- Holds an aluminium heater plate to the carrier of a laboratory shaker and keeps heat out of the carrier. The plate runs at 95 °C, or 130 °C in a fault.
- Datum: carrier's top face, on the part's axis. The carrier has a socket 5.1 mm across and 1.8 deep; a 2.9 mm hole continues 4.2 mm to its open underside.
- Plate: underside 4.0 mm up, 3 mm thick, long edge on the axis, 37 mm from its middle. A notch 7.2 wide runs 3.1 mm inward. Above it is a round recess, 8.9 across and 1.3 deep. A flat adapter covers the plate.
- Room: 5.2 mm across up to 2 mm, then 8.2 up to 5.5. A foam gasket with a 4.6 mm hole seals between 2 and 4 mm.
- Squeezed foam lifts the plate; force not yet measured.
- Sideways: 21 N (210 g x 99 m/s²), perhaps on two of four.
- Spills, alcohol, dilute bleach.
- 4,000 a year.

The part must grip a hot plate without becoming a heat path. An aluminium stem 5 mm across would leak 19.6 mm² x 0.167 W/mm K / 4 mm = 0.8 W/K. PEEK conducts several hundred times less, and stays stiff at 95 °C.

- **Head:** 8.5 mm across and 1.3 high, so it fills the recess flush. Its height tolerance must go downward only, or the adapter would rock. The foam presses the plate up against it.
- **Neck:** 7 mm, with a flat 3 mm from the axis. The flat catches the notch's end and stops the tab turning as its screw is tightened. The 0.1 mm gaps take the plate's growth, 37 mm x 23e-6 x 75 K = 0.06 mm.
- **Stem:** 5 mm, tapering slightly for moulding. It stands loose in the socket, so at 10.5 N its foot bends with 10.5 x 6.65 / 10.8 mm³ = 6.5 MPa, which is low for PEEK.
- **Thread:** M2.5, tapped 6.5 mm deep from below. The closed top keeps spills off the screw.
- **Dimple:** marks the outward side, since the head hides the flat.

The part in OpenSCAD (millimetres):

```openscad
// Plate tab. Its origin is the head's underside, on the axis, 5.7 mm above the carrier's top face.
// CARRIER_Z and PLATE_Z are heights above the shaker's underside.

$fn = 96;
eps = 0.01;

DRAFT = 1;
CARRIER_Z = 55;
CARRIER_T = 6;
CARRIER_TOP = CARRIER_Z + CARRIER_T;
PLATE_Z = 65;
TAB_D = 8.5;
TAB_H = 1.3;
TAB_SEAT = 1.7;
TAB_NECK_D = 7;
TAB_FLAT = 3;  // the flat keeps a tab from turning
TAB_STEM_D = 5;
TAB_THREAD = 6.5;
TAB_SOCKET = 1.8;
TAB_STEM_L = PLATE_Z + TAB_SEAT - CARRIER_TOP + TAB_SOCKET;  // the stem is screwed down on the carrier; the gasket presses the plate up to the head
TAB_CHAMFER = 0.3;

// A round that is d across at z0 and narrows downward to z1.
module drafted(d, z0, z1) {
    translate([0, 0, z0])
        mirror([0, 0, 1])
            cylinder(h = z0 - z1, r1 = d / 2, r2 = d / 2 - (z0 - z1) * tan(DRAFT / 2));
}

module head() {
    rotate_extrude()
        polygon([
            [0, 0],
            [TAB_D / 2, 0],
            [TAB_D / 2, TAB_H - TAB_CHAMFER],
            [TAB_D / 2 - TAB_CHAMFER, TAB_H],
            [0, TAB_H]
        ]);
}

module neck() {
    translate([0, 0, -TAB_SEAT])
        linear_extrude(TAB_SEAT + eps)
            difference() {
                circle(d = TAB_NECK_D);
                translate([-TAB_D, TAB_FLAT])
                    square([2 * TAB_D, TAB_D - TAB_FLAT]);
            }
}

module tab() {
    difference() {
        union() {
            head();
            neck();
            drafted(TAB_STEM_D, -TAB_SEAT, -TAB_STEM_L);
        }
        translate([0, 0, -TAB_STEM_L - eps]) {
            cylinder(h = TAB_THREAD + eps, d = 2.5);
            cylinder(h = TAB_THREAD + 0.7 + eps, d = 2.05);
        }
        translate([0, -2.8, TAB_H - 0.5])
            cylinder(h = 0.5 + eps, d = 1.2);  // faces outward
    }
}

tab();
```
